- Floor of a delivery robot's welded frame; 300 a year. Datum: floor, midway between drive wheels; x forward, mm.
- Casters: M8 on 45 x 71 at (±270, ±165), seat 100 high, sweep radius 70, up to 600 N each.
- Drive wheels: 140 x 46 at y ±190, axle 70 high, travel ±12.
- Skirt lips below, tops 26.2 high: M4 at x −175, 76, 110, 175, y ±228. Skirt inside: 717.6 x 477.6.
- Welded on top: 30 x 20 x 2 posts at (220, ±72), 20 along x, and (−220, ±100), 30 along x; 40 x 40 x 3 brackets at (−160, ±110).
- Welded below: 3 mm gussets, 20 mm tabs, at (±265, ±90). On the front end: skirt brackets, y ±195.
- M4: battery tray (−182/162, ±60), board trays (46/178, ±134), gyro (176, ±24), lidar (304/320, ±44).
- M3: power board (−305/−219, 0/±73), radios (256/292, ±80), resistor (−233, −150), (−211, −190).

The casters want a seat 100 mm up, the skirts one at 26.2 mm. One 3 mm sheet of S235, laser-cut and folded six times, gives both: a low pan between two raised shelves. The 74 mm steps between them stiffen the plate across, and a 20 mm lip does the same for each shelf's end. No weld is needed to join the levels.

At 470 mm it clears the skirts by 3.8 mm a side. The wheel notches are 136 mm long and start at y 162, 5 mm inside the tyre. At full droop the tyre is about 128 mm long where it passes the plate, so it still clears.

Windows the size of the tubes' bores, 16 x 26 and 34 x 34 mm, let plugs of the welding jig reach up into posts and brackets. Slots of 20.3 x 3.3 mm place the gussets. The caster holes are 10.5 mm for M8 weld nuts; most of the others take clinch nuts, so nothing needs tapping. Lidar and radios are screwed from below through plain holes.

The model, in FreeCAD:

```python
"""Bottom plate."""

import math

import FreeCAD as App
import Part
from FreeCAD import Vector

WIDTH = 480
SKIN_T = 1.2
SKIRT_LOW = 25
SIDE = WIDTH / 2
PAN_T, PAN_HALF, PAN_W = 3, 195, 470  # bottom plate, stepped up at both ends into shelves
WHEEL_NOTCH = 136  # the wheels go in from the sides
SHELF_END, SHELF_LIP, GUSSET_X, GUSSET_Y = 334, 20, 265, 90
TENON_L, SLOT_PLAY = 20, 0.3  # tabs and slots that place flat parts for welding
TUBE_W, TUBE_H, TUBE_WALL, TUBE_R = 30, 20, 2, 3
RAIL_Y = 105
POST_X, FRONT_POST_Y, REAR_POST_Y = 220, 72, 100  # the front posts stand in the lidar's blind wedge
PAN_LOW = SKIRT_LOW + SKIN_T
PAN_TOP = PAN_LOW + PAN_T
RAIL_IN = RAIL_Y - TUBE_W / 2
CASTER_X, CASTER_Y, CASTER_HOLES = 270, 165, (45, 71)
CASTER_H = 100
WELD_NUT_HOLE = 10.5
SHELF_TOP = CASTER_H + PAN_T
WHEEL_W = 46
WHEEL_Y = 190
PIVOT_X = -160
BRACKET_W = 40
BRACKET_WALL = 3
BRACKET_R = 6
BRACKET_Y = RAIL_IN + BRACKET_W / 2
BATTERY_X = -10
BATTERY_L = 320
STRAP_Y = 60
BAY_X, BAY_Y, BOARD_TRAY_L, BOARD_TRAY_FOOT = 112, 84, 156, 58  # driver and computer stand left and right of the battery
RESISTOR_X, RESISTOR_Y = -222, -170  # on the rear shelf, which cools it, well away from the battery
RESISTOR_HOLES = (40, 22)
RADIO_X = 274
RADIO_Y = 80
RADIO_HOLES = 36
GYRO_X = 176
GYRO_HOLES = 48
POWER_X = -262
CLEAR = {3: 3.4, 4: 4.5, 5: 5.5, 6: 6.6, 8: 9}  # clearance holes
CLINCH_HOLE = {3: 4.2, 4: 5.4}  # self-clinching nuts and standoffs
SIDES = (1, -1)  # left, right


def paired(*spots):
    """Each (x, y) on the left, then on the right."""
    return [(x, s * y) for x, y in spots for s in SIDES]


def grid(x, y, pitch):
    """Four holes about (x, y)."""
    return [(x + i * pitch[0] / 2, y + j * pitch[1] / 2) for i in SIDES for j in SIDES]


FRONT_POSTS = paired((POST_X, FRONT_POST_Y))
REAR_POSTS = paired((-POST_X, REAR_POST_Y))  # turned by 90 degrees
CASTERS = paired((CASTER_X, CASTER_Y), (-CASTER_X, CASTER_Y))
CASTER_BOLTS = [spot for x, y in CASTERS for spot in grid(x, y, CASTER_HOLES)]
SKIRT_BOLTS = paired(*[(x, SIDE - 12) for x in (-175, 76, 110, 175)])
TRAY_BOLTS = grid(BATTERY_X, 0, (BATTERY_L + 24, 2 * STRAP_Y))
BAY_BOLTS = paired(*[(BAY_X + s * (BOARD_TRAY_L / 2 - 12), BAY_Y + BOARD_TRAY_FOOT - 8) for s in SIDES])
RESISTOR_BOLTS = grid(0, 0, RESISTOR_HOLES)[::3]
RADIO_BOLTS = paired(*[(RADIO_X + s * RADIO_HOLES / 2, RADIO_Y) for s in SIDES])
GYRO_BOLTS = paired((GYRO_X, GYRO_HOLES / 2))
LIDAR_FEET = paired((304, 44), (320, 44))
POWER_HOLES = [(x, y) for x in (-43, 43) for y in (-73, 0, 73)]


def rounded(points, radii):
    """Face with square corners at the points, each rounded to its radius (0 leaves it sharp)."""
    corners = []
    for i, (p, r) in enumerate(zip(points, radii)):
        a = (points[i - 1] - p).normalize()
        b = (points[(i + 1) % len(points)] - p).normalize()
        corners.append((p + a * r, p + (a + b) * (r * (1 - math.sqrt(0.5))), p + b * r))
    edges = []
    for i, (start, middle, end) in enumerate(corners):
        if radii[i] > 0:
            edges.append(Part.Arc(start, middle, end).toShape())
        edges.append(Part.LineSegment(end, corners[(i + 1) % len(corners)][0]).toShape())
    return Part.Face(Part.Wire(edges))


def folded(path, t, y):
    """Section at y of a sheet of thickness t that lies left of the (x, z) path, folded with inside radius t at each corner."""
    points = [Vector(x, y, z) for x, z in path]
    lefts = [Vector(a.z - b.z, 0, b.x - a.x).normalize() for a, b in zip(points, points[1:])]
    # the folds are square, so each mitre is the sum of its two normals
    mitres = [lefts[0]] + [m + n for m, n in zip(lefts, lefts[1:])] + [lefts[-1]]
    others = [p + m * t for p, m in zip(points, mitres)]
    turns_left = [m.cross(n).y < 0 for m, n in zip(lefts, lefts[1:])]
    radii = [0] + [2 * t if left else t for left in turns_left] + [0]
    other_radii = [0] + [t if left else 2 * t for left in turns_left] + [0]
    return rounded(points + others[::-1], radii + other_radii[::-1])


def windows(top, spots, length, width, r=0):
    """Cutters for rectangular openings through the sheet below top."""
    cutters = []
    for x, y in spots:
        points = [Vector(x + i * length / 2, y + j * width / 2, top) for i, j in ((-1, -1), (1, -1), (1, 1), (-1, 1))]
        cutters.append(rounded(points, [r] * 4).extrude(Vector(0, 0, -PAN_T)))
    return cutters


def bore(z, spots, d, depth):
    """Cutters for holes that reach depth to each side of the level z."""
    return [Part.makeCylinder(d / 2, 2 * depth, Vector(x, y, z - depth)) for x, y in spots]


def make_bottom_plate():
    half = [(SHELF_END, SHELF_TOP - SHELF_LIP), (SHELF_END, SHELF_TOP), (PAN_HALF, SHELF_TOP), (PAN_HALF, PAN_TOP)]
    section = folded(half + [(-x, z) for x, z in half[::-1]], PAN_T, -PAN_W / 2)
    plate = section.extrude(Vector(0, PAN_W, 0))
    # room for the drive wheels
    cutters = windows(PAN_TOP, paired((0, SIDE)), WHEEL_NOTCH, 2 * (SIDE - WHEEL_Y) + WHEEL_W + 10, 6)
    # the welding jig's plugs reach through these windows into the posts; the gussets' tabs go into the slots
    post_x, post_y, post_r = TUBE_H - 2 * TUBE_WALL, TUBE_W - 2 * TUBE_WALL, TUBE_R - TUBE_WALL
    cutters += windows(SHELF_TOP, FRONT_POSTS, post_x, post_y, post_r)
    cutters += windows(SHELF_TOP, REAR_POSTS, post_y, post_x, post_r)
    cutters += windows(SHELF_TOP, paired((GUSSET_X, GUSSET_Y), (-GUSSET_X, GUSSET_Y)), TENON_L + SLOT_PLAY, PAN_T + SLOT_PLAY)
    bracket_in = BRACKET_W - 2 * BRACKET_WALL
    cutters += windows(PAN_TOP, paired((PIVOT_X, BRACKET_Y)), bracket_in, bracket_in, BRACKET_R - BRACKET_WALL)
    cutters += bore(PAN_TOP, SKIRT_BOLTS + TRAY_BOLTS + BAY_BOLTS + GYRO_BOLTS, CLINCH_HOLE[4], PAN_T)
    cutters += bore(SHELF_TOP, [(RESISTOR_X - across, RESISTOR_Y + along) for along, across in RESISTOR_BOLTS], CLINCH_HOLE[3], PAN_T)
    cutters += bore(SHELF_TOP, CASTER_BOLTS, WELD_NUT_HOLE, PAN_T)
    cutters += bore(SHELF_TOP, RADIO_BOLTS, CLEAR[3], PAN_T)
    cutters += bore(SHELF_TOP, LIDAR_FEET, CLEAR[4], PAN_T)
    cutters += bore(SHELF_TOP, [(POWER_X + x, y) for x, y in POWER_HOLES], CLINCH_HOLE[3], PAN_T)
    return plate.cut(cutters).removeSplitter()


result = make_bottom_plate()
Part.show(result)
```
